This block hooks a floating carriage under one flank of a 6061 dovetail guide and carries the position sensor. x is from the carriage's middle, y from the guide's, z from the granite.

The flank leans 60° to the horizontal and reaches y −40.5 at z 41. A 10 µm air film on it pushes with 245 N. The table above seats the block at z 45 and stops it at y −56. M3 screws come down at x ±15.5, ±46.5, y −45, −53. Air at 5.2 bar arrives at x −22, y −47, through a 3 × 1 O-ring. Bought orifices are Ø3 × 2.5.

The sensor, 35 × 13.5 × 10 (x, y, z), is centred at x 0, y −50.5, z 18.3, with M2.5 screws along y at x ±9. Its lead leaves towards −x and rises at x −53.5. Parts on the base reach z 12.8. Stay within x ±57.5 and y −57.5. 300 a year.

The flank film must stay at 10 µm, so the block is 6061-T6 like the guide: milled, ground, hard anodised and lapped. A land at y −56 meets the table's shoulder, and the air's outward push keeps it there. Lapping that land sets the film.

The bearing face starts at z 21. Lower down, the air would have a longer lever to spread the carriage. The underside at z 14 clears the base's parts by 1.2 mm.

Five orifices at 22 mm pitch sit square to the flank. One gallery, 6 mm behind the face, feeds them, and an M3 plug closes it. A drilled riser brings the air down from an O-ring seat 0.75 mm deep, which squeezes the cord by 25%.

A room 38 mm long takes the sensor against a flat seat at y −43.75, leaving about 3.6 mm of metal to the gallery. Grooves in the outer side lead the cable up.

CAD program (build123d, mm):

```python
"""Readhead block."""

from math import cos, radians, sin, tan
from build123d import *

FILM = 0.01  # air gap on each bearing face
PITCH = {2: 0.4, 2.5: 0.45, 3: 0.5, 4: 0.7, 5: 0.8}
THREAD_DEPTH = {2: 6, 2.5: 6, 3: 8, 4: 8, 5: 6}
RUN_OUT = 2  # pitches drilled beyond a blind thread


def row(count, pitch, middle=0):
    return [middle + pitch * (i - (count - 1) / 2) for i in range(count)]


def grid(us, vs):
    return [(u, v) for u in us for v in vs]


def rect(u0, u1, v0, v1, r=0):
    """An outline is a list of corners (u, v, radius)."""
    (u0, u1), (v0, v1) = sorted((u0, u1)), sorted((v0, v1))
    return [(u0, v0, r), (u1, v0, r), (u1, v1, r), (u0, v1, r)]


OPEN = 8  # how far the outline of an open cut runs past its piece
SEAM = 0.3  # gap under the table, outside the land
LEDGE_Z = 11
GUIDE_W, GUIDE_TOP = 81, 44
GUIDE_LAND, FLANK = 3, 60  # upright edge and angle of the dovetail
AIR_D = 2.5
TABLE = 115
HALF = TABLE / 2
BLOCK_SCREW_XS = row(4, 31)
BLOCK_SCREW_YS = (45, 53)
BLOCK_THREAD = 10
BLOCK_SCREWS = [(x, side * y) for side in (1, -1) for y in BLOCK_SCREW_YS for x in BLOCK_SCREW_XS]
BLOCK_Z, TOE_Z = 14, 21  # the flank films end at TOE_Z, so that the air has a short lever to spread the carriage
BLOCK_TOP, SHOULDER_Y, LAND_CHAMFER = GUIDE_TOP + 1, 56, 0.3
GALLERY_L = 104
PLUG_DEPTH = 5
FLANK_ORIFICE_XS = row(5, 22)
ORIFICE_L = 2.5
ORIFICE_PROUD = 0.1
SEAT_D, SEAT_DEPTH = 3.1, ORIFICE_L - ORIFICE_PROUD  # as reamed: hard anodising closes the seats to 3.06, which leaves 0.06 for the glue
FEED_X, FEED_D, RISER_Y = FLANK_ORIFICE_XS[1], 2.8, 47
FLANK_Z, FLANK_GALLERY = (TOE_Z + GUIDE_TOP - GUIDE_LAND) / 2, 6
ORING_SEAT_D = 5.2
ORING_SEAT = 0.75
SCALE_Y = -50.5
SCALE_T = 0.2
READHEAD, RIDE = (35, 13.5, 10), 2.1
READHEAD_Z = LEDGE_Z + SCALE_T + RIDE + READHEAD[2] / 2
READHEAD_SEAT = SCALE_Y + READHEAD[1] / 2
READHEAD_SCREWS = grid(row(2, 18), [READHEAD_Z])
READHEAD_ROOM = rect(-19, 19, BLOCK_Z - OPEN, 25, 3.5)
GROOVE_X, GROOVE_Y, GROOVE_W = -53.5, -52, 5  # the readhead's lead lies in the block's side and rises into the cable box
GROOVE_XS = row(2, GROOVE_W, GROOVE_X)
CABLE_GROOVES = [rect(GROOVE_XS[0], 0, BLOCK_Z - OPEN, 22, 2.2), rect(GROOVE_XS[0], GROOVE_X + 10, BLOCK_Z, 28, 2.2), rect(*GROOVE_XS, BLOCK_Z, BLOCK_TOP + OPEN)]


def flank_y(z, off=0):
    """Half the dovetail's width at height z, on a plane that stands `off` its flank."""
    return GUIDE_W / 2 - (GUIDE_TOP - GUIDE_LAND - z) / tan(radians(FLANK)) + off / sin(radians(FLANK))


def in_block(side, x, depth):
    """The point `depth` behind the middle line of a block's bearing face."""
    off = FILM + depth
    return Vector(x, side * (flank_y(FLANK_Z) + off * sin(radians(FLANK))), FLANK_Z - off * cos(radians(FLANK)))


def on_flank(side, x, depth=0):
    """There, with z pointing out of the block."""
    return Pos(in_block(side, x, depth)) * Rot(side * FLANK, 0, 0)


BLOCK_TOE = flank_y(TOE_Z, FILM)
FEED_DEPTH = (RISER_Y - flank_y(FLANK_Z)) / sin(radians(FLANK))  # where an orifice's bore meets the riser
RISER_L = BLOCK_TOP - in_block(1, 0, FEED_DEPTH).Z
FACING = {"+Z": (0, 0, 0), "-Z": (180, 0, 0), "+X": (0, 90, 0), "-X": (0, -90, 0), "-Y": (90, 0, 0)}
DOWN = (Align.CENTER, Align.CENTER, Align.MAX)


def point(axis, level, u, v):
    return {"X": (level, u, v), "Y": (u, level, v), "Z": (u, v, level)}[axis[-1]]


def on(face, level, places):
    """Places on a face, with z pointing out of it."""
    return [Location(point(face, level, u, v), FACING[face]) for u, v in places]


def pad(outline, axis, start, end, mode=Mode.ADD):
    """Sketches an outline and extrudes it between two levels."""
    plane = {"X": Plane.YZ.offset(start), "Y": Plane.XZ.offset(-start), "Z": Plane.XY.offset(start)}[axis]
    with BuildSketch(plane, mode=Mode.PRIVATE) as sketch:
        Polygon(*[corner[:2] for corner in outline], align=None)
        for u, v, r in outline:
            if r:
                fillet(sketch.vertices().sort_by_distance((u, v, 0))[0], r)
    extrude(sketch.sketch, end - start, dir=point(axis, 1, 0, 0), mode=mode)


def cut(outline, axis, start, end):
    pad(outline, axis, start, end, Mode.SUBTRACT)


def drill(places, d, depth):
    with Locations(*places):
        Cylinder(d / 2, depth, align=DOWN, mode=Mode.SUBTRACT)


def twist_drill(places, d, depth):
    drill(places, d, depth)
    with Locations(*[place * Pos(0, 0, -depth) for place in places]):
        Cone(0, d / 2, 0.3 * d, align=DOWN, mode=Mode.SUBTRACT)


def tap(places, d, depth=None):
    depth = depth or THREAD_DEPTH[d]
    drill(places, d, depth)
    drill(places, d - PITCH[d], depth + RUN_OUT * PITCH[d])


def block_blank(side):
    """A bearing block that hooks under the flank on the +y (side 1) or -y side."""
    section = [(BLOCK_TOE, BLOCK_Z), (HALF, BLOCK_Z), (HALF, GUIDE_TOP - SEAM), (SHOULDER_Y, GUIDE_TOP - SEAM), (SHOULDER_Y, BLOCK_TOP - LAND_CHAMFER),
               (SHOULDER_Y - LAND_CHAMFER, BLOCK_TOP), (flank_y(BLOCK_TOP, FILM), BLOCK_TOP), (BLOCK_TOE, TOE_Z)]
    seats = [on_flank(side, x) for x in FLANK_ORIFICE_XS]
    mouth = [Location(in_block(side, HALF, FLANK_GALLERY), FACING["+X"])]
    riser = on("+Z", BLOCK_TOP, [(FEED_X, side * RISER_Y)])
    with BuildPart() as block:
        pad([(side * y, z, 0) for y, z in section], "X", -HALF, HALF)
        tap(on("+Z", BLOCK_TOP, [(x, y) for x, y in BLOCK_SCREWS if y * side > 0]), 3, BLOCK_THREAD)
        drill(mouth, AIR_D, GALLERY_L)
        tap(mouth, 3, PLUG_DEPTH)
        drill(seats, SEAT_D, SEAT_DEPTH)
        drill(seats, FEED_D, FLANK_GALLERY)
        twist_drill([on_flank(side, FEED_X)], FEED_D, FEED_DEPTH + 1)
        twist_drill(riser, AIR_D, RISER_L)
        drill(riser, ORING_SEAT_D, ORING_SEAT)
    return block.part


with BuildPart() as block:
    add(block_blank(-1))
    cut(READHEAD_ROOM, "Y", -HALF, READHEAD_SEAT)
    for groove in CABLE_GROOVES:
        cut(groove, "Y", -HALF, GROOVE_Y)
    tap(on("-Y", READHEAD_SEAT, READHEAD_SCREWS), 2.5)

result = block.part
```
